Three silicone fingers stand in a ring that holds their backs and sides but is open in the middle. One more piece must close that middle and hold their fronts. All sizes are from the gripper's axis and the manifold's flat lower face.
- The finger fronts are flat, 14.5 mm from the axis and 28 mm wide, at 90°, 210° and 330°. They need backing for 9.5 mm below the manifold.
- At the top, each front has a flange reaching 2.5 mm inward, 2.5 mm thick, with a 0.7 mm bead on top. The two are to be squeezed by 20 to 25% of their joint height.
- Between the fingers, the ring has short flats 19.52 mm from the axis.
- The manifold has an M4 thread on the axis, 8.5 mm deep.
- It goes in last, from below, between the hanging fingers.
- Nothing may stand lower than 9.5 mm, where the work comes up.
- 500 a year.

The gap has six sides, so the piece is a hexagon: three long faces toward the fingers, 14.35 mm from the axis, and three short flats between them. The short flats clear the ring by 0.05 mm and centre the piece, so it needs no dowel.

A ledge 2.5 mm deep runs along each long face and takes the finger's front flange. The land inside the ledges closes on the manifold, so flange and bead are squeezed by 0.7 / 3.2 = 22% and no further. The land stops 11.5 mm from the axis, which leaves the flange 0.5 mm to spread.

The full 9.5 mm height backs the necks. An 18 mm recess from below leaves a 3 mm floor, hides the M4 screw's 4 mm head and saves mass. An M4 x 10 screw then has 7 mm of thread in the manifold.

It is milled from 6061-T6. Land and ledges are cut in the same set-up, because their difference in height sets the squeeze.

CAD program (CadQuery, mm):

```python
"""Centre clamp. The fourth side of each window: its ledges hold the root flanges' fronts, and its land closes on the manifold."""

from math import cos, radians, sin
import cadquery as cq

EDGE = 0.3  # edge break
M3 = 3
M4 = 4
M6 = 6
CLEAR = {M3: 3.4, M4: 4.5, M6: 6.6}  # clearance holes
FINGER_ANGLES = (90, 210, 330)
FACE_ANGLES = (270, 30, 150)  # the manifold's faces, each opposite a finger
RING_H, STEP_H = 6, 3.5
POCKET_DEPTH, ROOT_PLAY = 2.5, 0.15
RIM_ROOM = 0.5  # round each root flange, for the silicone that the squeezed bead displaces
CENTRE_PLAY = 0.05
CENTRE_RECESS_D = 18
CENTRE_FLOOR = 3
GRIP_X = 14.5
ROOT_HALF = 14
NECK_L = RING_H + STEP_H
MIDDLE_FLAT = GRIP_X * cos(radians(60)) + ROOT_HALF * sin(radians(60))  # from the axis to the line between two necks' corners
RIM_W = 2.5


def polar(r, angle, z=0):
    return (r * cos(radians(angle)), r * sin(radians(angle)), z)


def side_plane(angle, r, z):
    """A plane that faces outward at that azimuth, with its y axis up."""
    return cq.Plane(origin=polar(r, angle, z), xDir=polar(1, angle + 90), normal=polar(1, angle))


def triangle(flat, angle, height):
    """A triangular prism, with a corner at that azimuth and its sides at `flat` from the axis."""
    return (
        cq.Workplane("XY")
        .transformed(rotate=(0, 0, angle))
        .polygon(3, 4 * flat)
        .extrude(height)
    )


def middle_body(face, flat, height):
    """A hexagon with a face toward each finger and a short flat between each two."""
    return triangle(face, FACE_ANGLES[0], height).intersect(triangle(flat, FINGER_ANGLES[0], height))


clamp = (
    middle_body(GRIP_X - ROOT_PLAY, MIDDLE_FLAT + ROOT_PLAY - CENTRE_PLAY, -NECK_L)
    .faces("<Z")
    .edges()
    .chamfer(EDGE)
)

land, face = GRIP_X - RIM_W - RIM_ROOM, GRIP_X - ROOT_PLAY
for angle in FINGER_ANGLES:
    ledge = (
        cq.Workplane(side_plane(angle + 90, 0, 0))
        .polyline([
            (-land + EDGE, 0), (-face, 0), (-face, -POCKET_DEPTH - EDGE), (-face + EDGE, -POCKET_DEPTH),
            (-land, -POCKET_DEPTH), (-land, -EDGE)])
        .close()
        .extrude(2 * ROOT_HALF, both=True)
    )
    clamp = clamp.cut(ledge)

clamp = (
    clamp.faces("<Z")
    .workplane(origin=(0, 0, 0))
    .cboreHole(CLEAR[M4], CENTRE_RECESS_D, NECK_L - CENTRE_FLOOR)
)

result = clamp
```
